Liquid sucked into a vacuum line is to collect in a vessel that the operator can check at a glance and empty by hand, without tools. Please design the vessel; its head exists.

The head's flat underside, 58 mm wide, is the datum. It has an M42 × 2 thread going up 17 mm, whose last 4 mm are relief. A fixed tube, 10 mm in diameter, hangs down with its axis 9 mm off the thread's axis, and ends 9 mm below the underside. At least 30 ml must fit below the tube's end. The machine's wall is 35 mm from the axis, and the bench 128 mm below the datum. The vessel has to come down past the tube.

It works at 85 kPa below atmosphere and must not leak. Contents: photoresist, IPA, TMAH or dilute HF, at room temperature. Gloves are wet. One per machine, 50 machines a year.

The level must show, and HF etches glass, so the jar is turned from clear PMP rod and polished.

The bore is 34 mm, which leaves 3 mm beside the offset tube while the jar is turned. From the tube's end to the floor are 47 mm: π × 17² × 47 = 43 ml. The walls are 7 mm thick, and 2.5 mm remain under the thread's root. Vacuum stresses the body with only about 0.085 × 24 / 7 = 0.3 MPa.

A 14 mm threaded neck fits the head's socket. Below it a flange of 54 mm carries an O-ring of 45 × 2 mm in a face groove 1.6 mm deep, squeezed 20% when the flange meets the head. The vacuum helps to press it home.

For wet gloves, the bottom has a wing 8 mm thick, 40 mm wide and 12 mm high. The jar ends 72 mm below the head. That leaves 56 mm to the bench, and it needs 23 mm to clear the tube.

CAD program (FreeCAD, mm):

```python
"""Trap jar."""

import math
import FreeCAD as App
import Part
from FreeCAD import Vector

LARGE_PITCH = 2
CORD, CORD_GROOVE_W, CORD_GROOVE = 2, 2.65, 1.6  # small O-rings, squeezed 20%
JAR_D, JAR_H, JAR_THREAD, JAR_NECK, JAR_SEAL = 48, 60, 42, 14, 45  # M42 x 2
WING_D = 40
WING_T = 8
WING_H = 12


def contour(*corners):
    """A polygon; a third number rounds that corner."""
    points = [Vector(0, c[0], c[1]) for c in corners]
    ends, arcs = [], []
    for i, c in enumerate(corners):
        p = points[i]
        if len(c) == 3:
            before = (points[i - 1] - p).normalize()
            after = (points[(i + 1) % len(points)] - p).normalize()
            half = before.getAngle(after) / 2
            reach = c[2] / math.tan(half)
            middle = p + (before + after).normalize() * (c[2] / math.sin(half) - c[2])
            start, end = p + before * reach, p + after * reach
            arcs.append(Part.Arc(start, middle, end).toShape())
            ends.append((start, end))
        else:
            arcs.append(None)
            ends.append((p, p))
    edges = []
    for i, arc in enumerate(arcs):
        if arc:
            edges.append(arc)
        edges.append(Part.LineSegment(ends[i][1], ends[(i + 1) % len(ends)][0]).toShape())
    return Part.Face(Part.Wire(edges))


def turned(*corners):
    """A contour of (r, z), revolved about z."""
    return contour(*corners).revolve(Vector(0, 0, 0), Vector(0, 0, 1), 360)


def block(xs, ys, zs):
    return Part.makeBox(*(abs(b - a) for a, b in (xs, ys, zs)), Vector(min(xs), min(ys), min(zs)))


def groove(radii, zs):
    return turned((radii[0], zs[0]), (radii[1], zs[0]), (radii[1], zs[1]), (radii[0], zs[1]))


def face_groove(ring, z, way):
    """Groove for a small O-ring of that bore, sunk from the face at z."""
    middle = (ring + CORD) / 2
    return groove((middle - CORD_GROOVE_W / 2, middle + CORD_GROOVE_W / 2), sorted((z, z + way * CORD_GROOVE)))


def male_thread(d, pitch, tip, shoulder, lead=None):
    """Corners (r, z) of a turned thread, from the chamfer at its tip (45 degrees, or so long a lead) to the relief at its shoulder."""
    way, deep, relief = math.copysign(1, shoulder - tip), round(0.75 * pitch, 1), round(4 * pitch) / 2
    return [(d / 2 - deep, tip), (d / 2, tip + way * (lead or deep)), (d / 2, shoulder - way * relief), (d / 2 - deep, shoulder - way * relief), (d / 2 - deep, shoulder)]


bore = JAR_THREAD / 2 - 4
jar = turned((0, -JAR_H - WING_H), (WING_D / 2, -JAR_H - WING_H, 2), (WING_D / 2, -JAR_H), (JAR_D / 2, -JAR_H, 3), (JAR_D / 2, -5), (JAR_D / 2 + 3, -5), (JAR_D / 2 + 3, 0),
             *reversed(male_thread(JAR_THREAD, LARGE_PITCH, JAR_NECK, 0)), (bore, JAR_NECK), (bore, 4 - JAR_H), (0, 4 - JAR_H))
jar = jar.cut(face_groove(JAR_SEAL, 0, -1))
for s in (-1, 1):
    jar = jar.cut(block((-WING_D, WING_D), (s * WING_T / 2, s * WING_D), (-JAR_H - WING_H, -JAR_H)))  # leaves a wing for the fingers

result = jar.removeSplitter()
Part.show(result)
```
